Operators must see the turning magazines of our plate store but not reach them while they move. Design the front door's panel.

Take x from the tower's middle, z from the deck's top. The jambs' inner faces are at x = ±185, the roof at z = 642. Two stop hinges have their pin at x = 184.5 and M3 bolts at x = 169.5, z = 14, 28, 614 and 628. A steel latch plate wraps round the free edge, taking 3 mm beside it plus 1 mm of air; its bolts are at x = -153, z = 218 and 236. The safety switch's magnet has bolts at x = -166 and -154, z = 630. All have 9 mm washers.

The deck is 10 mm thick, and its front edge lies 2 mm behind the panel. Below the deck, right of x = -27, a lift works in a bay. Screen its front too, down to the plate nest, whose top is at z = -146.

The door opens 110 degrees with at most 20 N and is wiped with ethanol. 150 a year.

The panel is routed from 5 mm polycarbonate: clear, tough, and not crazed by ethanol as acrylic would be. At 150 a year a router needs no tooling.

It lies between the jambs and under the roof. The gap is 1 mm at the hinge side and 1.5 mm at the top. At the free edge it is 4 mm, because the latch plate passes through there.

On the right the panel continues below the deck as an apron, down to z = -144, 2 mm above the nest. That blocks a straight reach for the lift from the front; a hand can still come up from under its edge. On the left the panel ends at z = -10, and a slope joins the two levels.

The sheet weighs about 16 N (1.37 million mm³ at 1.2 g/cm³). With its weight 0.18 m from the pin and the hinges 0.6 m apart, each hinge is pulled sideways with only about 5 N. The bolt holes are 3.4 mm, and their centres are at least 10 mm from any edge.

The part in OpenSCAD (millimetres):

```openscad
// Guard door, drawn flat: x from the tower's middle, y upward from the deck's top (the brief's z),
// z through the sheet from its inner face to its front.

$fn = 96;
eps = 0.01;

CLEAR_M3 = 3.4;
GUARD_W = 400;
GUARD_L = 386;
DECK_T = 10;
PANE = 5;
PANE_H = 642;
JAMB = 15;
GX = GUARD_W / 2;
GY = GUARD_L / 2;
HINGE_T = 9;
HINGE_ZS = [21, PANE_H - 21];
HINGE_PITCH = 14;
HINGE_AT = [GX - JAMB - 0.5, -GY - HINGE_T / 2];
LEAF_FREE = [27, 15];
GATE_LEFT = JAMB + 4 - GX;
GATE_TOP = PANE_H - 1.5;
APRON_H = 144;
APRON_XS = [-131, -36];
KEEPER_Z = 227;
KEEPER_PITCH = 18;
STRIKE_SCREW_X = -153;
SWITCH = [14, 60, 20];
SWITCH_X = -160;
TARGET_PITCH = 12;

HINGE_SCREW_ZS = [for (z = HINGE_ZS, k = [-1, 1]) z + k * HINGE_PITCH / 2];
KEEPER_ZS = [-KEEPER_PITCH / 2, KEEPER_PITCH / 2];
TARGET_Z = PANE_H - SWITCH[2] / 2 - 2;
TARGET_XS = [-TARGET_PITCH / 2, TARGET_PITCH / 2];

function xy(c) = [c[0], c[1]];
function unit(v) = v / norm(v);

// Points of the arc of radius r that rounds corner p between its neighbours a and b.
function arc(a, p, b, r) =
    let (
        u = unit(a - p),
        v = unit(b - p),
        half = acos(u * v) / 2,
        centre = p + unit(u + v) * r / sin(half),
        start = p + u * r / tan(half) - centre,
        from = atan2(start[1], start[0]),
        turn = sign(u[1] * v[0] - u[0] * v[1]),
        sweep = turn * (180 - 2 * half),
        n = ceil($fn * abs(sweep) / 360)
    )
    [for (i = [0 : n]) centre + r * [cos(from + sweep * i / n), sin(from + sweep * i / n)]];

// A polygon whose corners are [x, y] or [x, y, radius].
module outline(corners) {
    n = len(corners);
    polygon([
        for (i = [0 : n - 1])
            let (c = corners[i])
            each len(c) == 3
                ? arc(xy(corners[(i + n - 1) % n]), xy(c), xy(corners[(i + 1) % n]), c[2])
                : [c]
    ]);
}

module drill(d, places) {
    for (p = places)
        translate([p[0], p[1], -eps])
            cylinder(d = d, h = PANE + 2 * eps);
}

module pane(d, holes) {
    difference() {
        linear_extrude(PANE) children();
        drill(d, holes);
    }
}

right = HINGE_AT[0] - 0.5;
shape = [
    [GATE_LEFT, -DECK_T],
    [APRON_XS[0], -DECK_T, 10],
    [APRON_XS[1], -APRON_H, 10],
    [right, -APRON_H, 3],
    [right, GATE_TOP],
    [GATE_LEFT, GATE_TOP]
];
holes = [
    for (z = HINGE_SCREW_ZS) [HINGE_AT[0] - LEAF_FREE[1], z],
    for (z = KEEPER_ZS) [STRIKE_SCREW_X, KEEPER_Z + z],
    for (x = TARGET_XS) [SWITCH_X + x, TARGET_Z]
];

pane(CLEAR_M3, holes) outline(shape);
```
